We need 400 left-hand covers a year for a bench chiller's cabinet, each wrapping round to front and rear and sliding up from below behind the deck's lip. With x outward from the centre line, y back from the front face and z up from the bench, the lip's inner face is at x 105.6 with an 11.6 mm front corner radius, its edge at z 544, the deck's underside at z 558 and its M4 screws at y 60 and 420, z 549.5; the front panel ends at x 77.5 and has a fork, open at the top, that slides up on to a 4 mm pin (y 11, z 549.5), and the rear panel starts at y 479 with M4 screws at x 93, z 60, 290 and 520. Below are the base (underside z 16, from y 9), feet (x 86, y 22 and 458), screws (x 87, y 90 and 432), a 303 mm grille centred at y 260, up to z 294.5, with 16 × 1 mm tabs (x 94, y 150 and 370), and an M12 fuse holder (y 46, z 436). That holder carries mains, so the cover needs an M4 stud for an earth lead, standing up from z 295 at x 94, y 215.

One cover has to close the side and both corners, and hold its neighbours' edges. I cut it by laser from 1 mm DC01 steel, fold it and powder coat it. The front corner is rolled to 11 mm outside, which follows the lip's corner.

The top ends at z 556, 2 mm under the deck. The lip's 0.6 mm of play lets the wall slide up; screws into clinch nuts then draw its free top out against the lip.

The front edge turns in 19 mm and carries the panel's pin. Below z 53 it is only 7 mm deep, because the base starts at y 9 and the wall must rise past it. A 21 mm rear flange holds three clinch nuts for the rear panel.

Two 27 mm soles run under the base, where the feet clamp them. Over the opening, a 19 mm flange has 17 × 1.6 mm slots for the grille's tabs, and a 4 mm hole for the self-clinching earth stud, whose seat and thread are masked from the powder. The 12.3 mm fuse hole has a flat, so the holder can't turn when its cap is unscrewed.

The model, in build123d:

```python
"""Left wall. Here x runs to the right from the centre line, so the brief's outward x is negative."""

from build123d import *

X, Y, Z = Vector(1, 0, 0), Vector(0, 1, 0), Vector(0, 0, 1)
UP = (Align.CENTER, Align.CENTER, Align.MIN)
DOWN = (Align.CENTER, Align.CENTER, Align.MAX)
SIDES = (-1, 1)
HALF_W, DEPTH, HEIGHT = 105, 480, 559
T, CHASSIS_T = 1, 1.5  # panels and chassis, each bent to an inside radius of its thickness
FOOT_H, FOOT_X, FOOT_YS = 15, 86, (22, DEPTH - 22)
CORNER_R, WALL_TOP = 11, 556
SEAM = 0.5
SEAM_X = 78
PANEL_X = SEAM_X - SEAM
RETURN, SOLE, REAR_FLANGE = 19, 27, 21  # flanges at the front seams, under the base and at the rear
SIDE_Y, SIDE_W, SIDE_TOP = 260, 304, 295  # opening for a side grille
TAB_IN = 11
TAB_W = 16
SIDE_FIX = 110
SOLE_SCREW = 18
TAP_CLEAR = 4.8
CLINCH_M4 = 5.4
STUD_D = 4
PANEL_PIN_Y = 11
PANEL_PIN_Z = 549.5
FRONT_BOND_Z = 525
REAR_SCREW_X, REAR_SCREW_ZS = 93, (60, 290, 520)
FUSE_Y, FUSE_Z = 46, 436
INLET_Z = 330
ROCKER_Y = 36
ROCKER_Z = 385
ROCKER_CUT = (30.2, 22.2)
DECK_LIP = 15
TUCK = WALL_TOP - (HEIGHT - DECK_LIP) + 1  # walls and front panel rise so far to go behind the lip
DECK_SCREW_YS, DECK_SCREW_Z = (60, DEPTH - 60), 549.5  # these screws draw the walls' free tops out against the lip
BASE_Z = FOOT_H + T
CHASSIS_X = 98
CHASSIS_RIM = 22
FLOOR_Z = BASE_Z + CHASSIS_T
SHELF_Z = 407
BULKHEAD_Y = 70
UNDER_SHELF = SHELF_Z - CHASSIS_T
POST_Y = 432
POST_SCREW_YS, LOW_SCREW_Z, HIGH_SCREW_Z = (POST_Y - 8, POST_Y + 8), BASE_Z + 14, SHELF_Z - 14
WALL_SCREW_YS, SHELF_SCREW_X, SILL_SCREW_X, SILL_SCREW_Z = (90, POST_Y), 74, 25, 298
CASING_BACK = 100
CASING_TOP = 285
CASING_FIX_X, CASING_SCREW_Y, CASING_STUD_Y = 50, 86, 38
FAN_HOLES = 105
FAN_ZS = (89, 213)
DRIER_X = 72
DRIER_Y = 130
DRIER_L = 80
CLIP_REACH = 17
SUCTION_AT = (42, 140)
PUMP_AT = Vector(SUCTION_AT[0], 205, 343)  # middle of the pump head's face
PUMP_HOLES = [(s * 42, y) for s in SIDES for y in (75, 115)]


def at(point, axis=Z, x_dir=None):
    """The place of a piece whose own z axis points along axis."""
    return Plane(origin=point, x_dir=x_dir, z_dir=axis).location


def folded(points, way, length, t=T, radius=None):
    """Sheet bent at each corner of a line through its middle, and run out along way."""
    plane = Plane(points[0], z_dir=way)
    with BuildPart() as sheet:
        with BuildSketch(plane):
            with BuildLine():
                FilletPolyline(*[plane.to_local_coords(Vector(p)) for p in points], radius=radius or 1.5 * t)
            trace(line_width=t)
        extrude(amount=length, dir=way)
    return sheet.part


def pierce(places, d, reach=3):
    """Round holes through the sheet at each place."""
    with Locations(*places):
        Cylinder(d / 2, 2 * reach, mode=Mode.SUBTRACT)


TAPPERS = {
    "casing": [at((s * CASING_FIX_X, CASING_SCREW_Y, BASE_Z), -Z) for s in SIDES],
    "post foot": [at((s * CHASSIS_X, y, LOW_SCREW_Z), s * X) for s in SIDES for y in POST_SCREW_YS],
    "post head": [at((s * CHASSIS_X, y, HIGH_SCREW_Z), s * X) for s in SIDES for y in POST_SCREW_YS],
    "shelf": [at((s * SHELF_SCREW_X, BULKHEAD_Y, HIGH_SCREW_Z), -Y) for s in SIDES],
    "walls": [at((s * (HALF_W - SOLE_SCREW), y, FOOT_H), -Z) for s in SIDES for y in WALL_SCREW_YS],
    "sill": [at((s * SILL_SCREW_X, RETURN - T, SILL_SCREW_Z), -Y) for s in SIDES],
    "rear": [at((s * SHELF_SCREW_X, DEPTH, HIGH_SCREW_Z), Y) for s in SIDES],
}
GRILLE_BOLTS = [at((s * (HALF_W - SOLE_SCREW), SIDE_Y + e * SIDE_FIX, FOOT_H), -Z) for s in SIDES for e in SIDES]  # a spanner reaches them from the side
DRIER_CLIP = Pos(DRIER_X, DRIER_Y + DRIER_L / 2, FLOOR_Z)
FAN_FIXES = [(sx * FAN_HOLES / 2, z + sz * FAN_HOLES / 2) for z in FAN_ZS for sx in SIDES for sz in SIDES]
CLINCH_NUTS = {
    **{wall: [*[at((s * (HALF_W - T), y, DECK_SCREW_Z), -s * X) for y in DECK_SCREW_YS],
              *[at((s * REAR_SCREW_X, DEPTH - 2 * T, z), -Y) for z in REAR_SCREW_ZS]] for wall, s in zip(("Left wall-1", "Right wall-1"), SIDES)},
    "Condenser casing-1": [at((x, CASING_BACK - CHASSIS_T, z), -Y) for x, z in FAN_FIXES],
    "Base-1": [*[p * at((0, 0, -T - CHASSIS_T), -Z) for p in GRILLE_BOLTS], DRIER_CLIP * at((-CLIP_REACH, 0, -CHASSIS_T), -Z)],
}
STUDS = {
    **{wall: [at((s * (SEAM_X + T), PANEL_PIN_Y, PANEL_PIN_Z), -s * X)] for wall, s in zip(("Left wall-1", "Right wall-1"), SIDES)},
    "Condenser casing-1": [at((s * CASING_FIX_X, CASING_STUD_Y, CASING_TOP - CHASSIS_T)) for s in SIDES],
    "Shelf-1": [at((PUMP_AT.X + x, PUMP_AT.Y + y, SHELF_Z), -Z) for x, y in PUMP_HOLES],
}
FEET = [Pos(s * FOOT_X, y, FOOT_H) for s in SIDES for y in FOOT_YS]
FUSE = at((-HALF_W, FUSE_Y, FUSE_Z), -X, Y)
SWITCH = at((HALF_W, ROCKER_Y, ROCKER_Z), X, Z)
EARTHS = {  # the first stud takes the supply's earth alone; the others take the bonding leads
    "Shelf-1": [*[at((*p, SHELF_Z), -Z) for p in ((-15, 435), (-65, 205), (45, 425), (76, 170))], at((-15, 460, UNDER_SHELF))],
    "Bulkhead-1": [at((20, BULKHEAD_Y + CHASSIS_T, FRONT_BOND_Z), -Y)],
    "Left wall-1": [at((TAB_IN - HALF_W, 215, SIDE_TOP))], "Right wall-1": [at((HALF_W - TAB_IN, 400, SIDE_TOP))],
    "Front panel-1": [at((PANEL_X, PANEL_PIN_Y, FRONT_BOND_Z), -X)], "Rear panel-1": [at((0, DEPTH, INLET_Z), -Y)],
}
side = -1
name = "Left wall-1"

x, back, sole, lintel = side * (HALF_W - T / 2), DEPTH - 1.5 * T, FOOT_H + T / 2, SIDE_TOP + T / 2
seam, near, far = side * (SEAM_X + T / 2), SIDE_Y - SIDE_W / 2, SIDE_Y + SIDE_W / 2
plan = [(seam, RETURN), (seam, T / 2), (x, T / 2), (x, back), (side * (HALF_W - REAR_FLANGE), back)]
with BuildPart() as wall:
    add(folded([(*p, FOOT_H) for p in plan], Z, WALL_TOP - FOOT_H, radius=[1.5 * T, CORNER_R - T / 2, 1.5 * T]))
    with Locations((x, SIDE_Y, 0)):  # opening for the grille
        Box(2 * T, SIDE_W, SIDE_TOP + 3 * T, align=UP, mode=Mode.SUBTRACT)
    add(folded([(x, near + T, lintel + 5), (x, near + T, lintel), (side * (HALF_W - RETURN), near + T, lintel)], Y, SIDE_W - 2 * T))
    with Locations(*[(side * (HALF_W - TAB_IN), SIDE_Y + s * SIDE_FIX, lintel) for s in SIDES]):  # slots for its tabs
        Box(T + 0.6, TAB_W + 1, 2 * T, mode=Mode.SUBTRACT)
    for start, end in ((CORNER_R + 3, near), (far, DEPTH - 9)):  # flanges under the base, with their reliefs
        with Locations((x, (start + end) / 2, FOOT_H)):
            Box(2 * T, end - start + 2 * T, 6 * T, mode=Mode.SUBTRACT)
        add(folded([(x, start, sole + 5), (x, start, sole), (side * (HALF_W - SOLE), start, sole)], Y, end - start))
    with Locations((seam, RETURN, FOOT_H)):  # the front return clears the base
        Box(2 * T, 2 * (RETURN - 7), 2 * (CHASSIS_RIM + TUCK + 3), mode=Mode.SUBTRACT)
    pierce(CLINCH_NUTS[name], CLINCH_M4)
    pierce(TAPPERS["walls"], TAP_CLEAR)
    pierce(FEET, 6.6)
    pierce(STUDS[name] + EARTHS[name], STUD_D)
    if side < 0:
        pierce([FUSE], 12.3)
        with Locations(FUSE * Pos(0, 6.2)):  # a flat keeps the fuse holder from turning
            Box(8, 2, T, align=DOWN)
    else:
        with Locations(SWITCH):
            Box(*ROCKER_CUT, 4 * T, mode=Mode.SUBTRACT)

result = wall.part
```
